The last intermediate gear of a 4 g servo drives the output wheel and sees the highest tooth load of any loose gear in the box.
- It spins on a fixed 1.0 mm hardened pin.
- It rests at z = 0 on the end of another gear, a land 1.53 mm across; the ceiling is at z = 5.25.
- Input: pinion of 9 teeth, module 0.25, 25 degrees, shift +0.25, on an axis 4.0 mm away, z = -0.35 to 2.05. Reduction 23 to 9.
- Output wheel on that same axis: 23 teeth, module 0.25, 25 degrees, shift -0.4, z = 2.15 to 4.95, tooth force 29 N at stall and half that in work.
- The whole servo may weigh 4.6 g, and this gear 0.1 g of that.
- Make 100,000 a year, for damp and dry weather.

In brass this gear would weigh about 0.45 g, so it is plastic and the tooth force is met with width. The pinion's teeth run from the wheel's top at 1.8 mm up to 4.95 mm, so they cover the 2.8 mm face of the output wheel, but for a 0.15 mm chamfer at their tips. A profile shift of +0.4 thickens their roots and leaves 0.40 mm of nylon over the 1.02 mm bore.

The wheel has 23 teeth and is 1.8 mm thick, which leaves 0.35 mm under the output wheel. A 0.1 mm land ends the gear at 5.05 mm, with 0.2 of end play.

I chose nylon with 30% glass, though the gears before it are plain. At working load I estimate 35 MPa at the roots, which plain nylon would bear even damp, when it yields at 45. At stall it is about 70, which only dry plain nylon bears: in damp weather its roots would be 25 MPa over their yield, and the teeth would bend. With the glass they yield at about 110 damp, 40 MPa over the stall load, and the gear weighs 0.07 g. The model has the finished sizes, and the mould is cut for this grade's shrinkage, which is smaller than plain nylon's. The glass can also wear the plain pinion that drives this gear. A life test must still settle fatigue and wear.

The model, in CadQuery:

```python
"""Fourth gear, of nylon with 30% glass. Sizes are as moulded; the mould allows for shrinkage."""

import math
import cadquery as cq

WELL_H = 2.3
EASE = 0.05
PIN_LEAD_IN = 0.15
STAGES = [(0.15, 9, 39, 0.6, 22.5, 0.4), (0.2, 9, 31, 0.6, 25, 0.3), (0.2, 10, 30, 1.0, 25, 0.25), (0.25, 9, 23, 1.8, 25, 0.25), (0.25, 9, 23, 2.8, 25, 0.4)]
PINION_ADDENDUM, WHEEL_ADDENDUM, ROOT_ROUND = 0.9, 1.1, 0.4  # in modules
BACKLASH, TIP_ROOM, BORE_PLAY, TOOTH_CHAMFER = 0.02, 0.04, 0.02, 0.15
END_PLAY, WHEEL_GAP, LAND_H, FLOOR_GAP = 0.2, 0.35, 0.1, 0.2
LEVELS = [FLOOR_GAP - WELL_H + sum(s[3] + WHEEL_GAP for s in STAGES[:k]) for k in range(5)]  # each wheel's underside
CEILING = LEVELS[4] + STAGES[4][3] + LAND_H + END_PLAY
GATE_R = 1.25
GATE_COUNT = 3
DIMPLE_D = 0.8
DIMPLE_H = [0.3, 0.3, 0.5, 0.5, 0.5]  # wheel by wheel; they keep the gates' stubs clear of what turns below
PIN_B_D = 1.0


def polar(r, degrees):
    return r * math.cos(math.radians(degrees)), r * math.sin(math.radians(degrees))


def gear_radii(stage, wheel=False):
    """Root and tip radius of a stage's pinion or wheel."""
    module, pinion_teeth, wheel_teeth, _, _, shift = STAGES[stage]
    middle, own, mate = (wheel_teeth / 2 - shift, WHEEL_ADDENDUM, PINION_ADDENDUM) if wheel else (pinion_teeth / 2 + shift, PINION_ADDENDUM, WHEEL_ADDENDUM)
    return module * (middle - mate) - TIP_ROOM, module * (middle + own)


def gear_outline(module, teeth, pressure_angle, shift, root_r, tip_r, first_tooth):
    """Involute teeth with round roots; one tooth points along the angle first_tooth."""
    alpha = math.radians(pressure_angle)
    base_r, foot_r = module * teeth / 2 * math.cos(alpha), root_r + ROOT_ROUND * module

    def half_tooth(r):
        roll = math.acos(base_r / max(r, base_r))
        return math.degrees((math.pi / 2 + 2 * shift * math.tan(alpha) - BACKLASH / module / 2) / teeth + math.tan(alpha) - alpha - math.tan(roll) + roll)

    step = 360 / teeth
    flank = [(r, half_tooth(r)) for r in (foot_r + (tip_r - foot_r) * share for share in (0, 0.15, 0.35, 0.65, 1))]
    outline = cq.Workplane("XY").moveTo(*polar(foot_r, first_tooth - half_tooth(foot_r)))
    for k in range(teeth):
        middle = first_tooth + k * step
        up = [polar(r, middle - half) for r, half in flank]
        down = [polar(r, middle + half) for r, half in reversed(flank)]
        outline = (
            outline.threePointArc(up[1], up[2])
            .threePointArc(up[3], up[4])
            .threePointArc(polar(tip_r, middle), down[0])
            .threePointArc(down[1], down[2])
            .threePointArc(down[3], down[4])
            .threePointArc(polar(root_r, middle + step / 2), polar(foot_r, middle + step - half_tooth(foot_r)))
        )
    return outline.close()


def pinion_outline(stage, toward):
    """A tooth points toward its wheel."""
    module, teeth, _, _, angle, shift = STAGES[stage]
    return gear_outline(module, teeth, angle, shift, *gear_radii(stage), toward)


def wheel_outline(stage, toward):
    """A gap faces its pinion."""
    module, _, teeth, _, angle, shift = STAGES[stage]
    return gear_outline(module, teeth, angle, -shift, *gear_radii(stage, wheel=True), toward + 180 / teeth)


def end_chamfer(r, z, size):
    """What a chamfer takes off teeth of tip radius r, whose ends look up at z."""
    return (
        cq.Workplane("XZ")
        .polyline([(r - size, z), (r + size, z - 2 * size), (r + size, z)])
        .close()
        .revolve(360, (0, 0, 0), (0, 1, 0))
    )


def bore(d, depth, chamfer_size):
    """A cored hole from z = 0 upward, with a lead-in at its mouth."""
    return (
        cq.Workplane("XZ")
        .polyline([(0, 0), (d / 2 + chamfer_size, 0), (d / 2, chamfer_size), (d / 2, depth), (0, depth)])
        .close()
        .revolve(360, (0, 0, 0), (0, 1, 0))
    )


stage = 3
axle_d = PIN_B_D
top = CEILING - END_PLAY
wheel_toward = 0
pinion_toward = 0

face, height = STAGES[stage][3], top - LEVELS[stage]
root_r, tip_r = gear_radii(stage + 1)

pinion = (
    pinion_outline(stage + 1, pinion_toward)
    .extrude(height - LAND_H - face)
    .translate((0, 0, face))
    .cut(end_chamfer(tip_r, height - LAND_H, TOOTH_CHAMFER))
)
core = cq.Workplane("XY").circle(root_r - EASE / 2).extrude(height)
wheel = wheel_outline(stage, wheel_toward).extrude(face)
dimples = (
    cq.Workplane("XY")
    .polarArray(GATE_R, 0, 360, GATE_COUNT)
    .circle(DIMPLE_D / 2)
    .extrude(DIMPLE_H[stage])
)

result = (
    pinion.union(core)
    .union(wheel)
    .cut(dimples)
    .cut(bore(axle_d + BORE_PLAY, height, PIN_LEAD_IN))
)
```
